An air cylinder's rod has to push and pull a brass slide without forcing it sideways. This small end piece makes that connection.

- Rod: 4 mm, M4 thread at its end.
- Fitted on the bench, it must then pass with the rod through an M8×1 threaded hole, 7 mm at its core.
- Slot in the slide, open at the top: 10.4 wide with R1.8 corners, 6.2 long, floor 3.7 below the rod's axis. The rod leaves through a neck 4.8 wide.
- The rod may sit 0.4 mm off line in any direction.
- Force: 27 N pushing, 22 N pulling, once per step.
- Needed: 60 a year.

The threaded hole caps the diameter at 7 mm and the neck demands more than 4.8 mm. I take 6.6 mm: it passes the hole with 0.2 mm all round and leaves 0.4 mm above the slot's floor, as much float as the rod has in its neck. Centred, it also fits the 6.8 mm of flat slot wall between the corner radii. With the rod 0.4 mm off line, the button's 6.2 mm end face runs 0.1 mm past the flat, where the corner has risen only 0.003 mm, so it still seats.

The length is 6 mm in a slot of 6.2, so only 0.2 mm of the stroke is lost at each reversal. It also gives the M4 thread, tapped right through, six millimetres of engagement. The thread has no shoulder to tighten against and the force reverses at every step, so anaerobic thread lock holds the button, with the rod's end flush: a rod that stood out would use up the 0.2 mm of play.

When pulling, the button bears on two segments beside the neck, 3.8 mm² together inside the chamfer: 22/3.8 = 6 MPa, little for brass.

It is turned from stainless 303 bar and parted off, with 0.2 mm chamfers so it slides in the slot without digging in.

CAD program (CadQuery, mm):

```python
"""Rod button."""

import cadquery as cq

BUTTON_D = 6.6
BUTTON_L = 6
INDEX_ROD_D = 4

# it passes through the frame's M8x1 hole, so it is fitted to the rod on the bench
result = (
    cq.Workplane("XY")
    .circle(BUTTON_D / 2)
    .extrude(BUTTON_L)
    .faces("|Z")
    .edges()
    .chamfer(0.2)
    .faces(">Z")
    .workplane(origin=(0, 0, BUTTON_L))
    .hole(INDEX_ROD_D)  # M4
)
```
